Our robot's lidar hangs in an open recess at the front. This piece is the recess's back wall, painted and in full view; 200 a year.

Datum: centre plane (x), wheel axle (y rearward), ground (z). The lidar's axis is at x = 0, y = -335, and it needs 265 degrees of free view.

The wall joins the shell's 1.5 mm steel sides flush at x = ±280, where they end at y = -58, from z = 71 up. Below that the sides run on forward as a sill to y = -79.5, just behind the nose cover's end at y = -80. On top it meets a steel roof at z = 190. The chassis behind has uprights at x = ±154 from y = -175 back, and low parts ahead of them up to z = 115.

A removable nose cover butts against the wall's front. Its top is at z = 132 out to x = ±230, then slopes down to z = 77 near the sides. No gap may show there. Visitors' hands and bags will brush the corners.

A straight wall would have to stand ahead of the uprights at y = -175 and leave the lidar less than 240 degrees, so this one is a V with its point toward the lidar. From a 76 mm wide flat at y = -293 it runs back to the sides. The line from the lidar to the outer corner lies 42.8 degrees behind square, which frees 180 + 2 x 42.8 = 265 degrees. At x = ±154 the wall passes at about y = -189, ahead of the uprights.

It is 1.5 mm DC01 like the sides, so the joints can be welded, ground flush and coated as one. One laser-cut strip takes two folds of 7 mm outside radius at the point, and two rolled corners of 30 mm where people brush past.

The lower edge is stepped. In the middle it stops at z = 120, above the low chassis parts yet 12 mm below the nose's top. Near the sides it goes down to z = 71, 6 mm below the nose there.

The 30 mm radius draws the wall back from the nose's end and off the sill. Alone it would leave a three-cornered hole about 4 mm wide and 8 mm long at each side, in plain view. A filler of 3 mm DC01, about 6 x 12 mm, closes each corner. Its rear edge follows the wall's curve, it laps 0.5 mm onto the sill at z = 71, and its front edge stays 0.5 mm short of the nose. The nose is 3 mm thick and hollow below z = 74 here; a filler level with the sill would leave that hollow in view, so this one reaches up to z = 74. It is welded to wall and sill, and the welds are ground smooth before coating.

The model, in CadQuery:

```python
"""Recess wall."""

import cadquery as cq

LENGTH = 782
WIDTH = 560
FRONT = -LENGTH / 2
SIDE = WIDTH / 2
SKIN_T = 1.5
ROOF_Z = 190
RECESS_Y, RECESS_END, RECESS_R = -76, -58, 30
RECESS_TIP_X, RECESS_TIP_Y, RECESS_TIP_R = 38, -293, 7  # the wall's V leaves the lidar 265 degrees
RECESS_SLOPE = (RECESS_Y - RECESS_TIP_Y) / (SIDE - RECESS_TIP_X)
NOSE_R = 6
LEDGE_Z, PLATEAU_Z = 77, 132
SILL_Z = LEDGE_Z - NOSE_R
PLATEAU_X = 230
FILLER_T = 3  # up to the underside of the nose's top
FILLER = [(279, -79.5), (279, -69.5), (273, -81.2), (273, -82.2), (276.1, -79.5)]  # its long rear edge is drawn inside the wall


def both_halves(half):
    """A path and its mirror image about x = 0."""
    return half + [(-x, y) for x, y in half[::-1]]


RECESS_PATH = both_halves([(-SIDE, RECESS_END), (-SIDE, RECESS_Y), (-RECESS_TIP_X, RECESS_TIP_Y)])

wall = (
    cq.Workplane("XY", origin=(0, 0, SILL_Z))
    .polyline(RECESS_PATH)
    .close()
    .extrude(ROOF_Z - SILL_Z)
    .edges("|Z")
    .edges(">>Y[-2]")
    .fillet(RECESS_R)
    .edges("|Z")
    .edges("<Y")
    .fillet(RECESS_TIP_R)
    .faces("<Z or >Z or >Y")
    .shell(-SKIN_T)
)

# behind the nose's plateau it clears the chassis
step_y = RECESS_Y - (SIDE - PLATEAU_X) * RECESS_SLOPE - 4
wall = wall.cut(
    cq.Workplane("XY")
    .polyline(both_halves([(PLATEAU_X + 6, FRONT), (PLATEAU_X + 6, step_y - 10), (PLATEAU_X - 14, step_y + 10)]))
    .close()
    .extrude(PLATEAU_Z - 12)
)

# welded fillers close the corners between wall, sill and nose
for s in (1, -1):
    wall = wall.union(
        cq.Workplane("XY", origin=(0, 0, SILL_Z))
        .polyline([(s * x, y) for x, y in FILLER])
        .close()
        .extrude(FILLER_T)
    )

result = wall
```
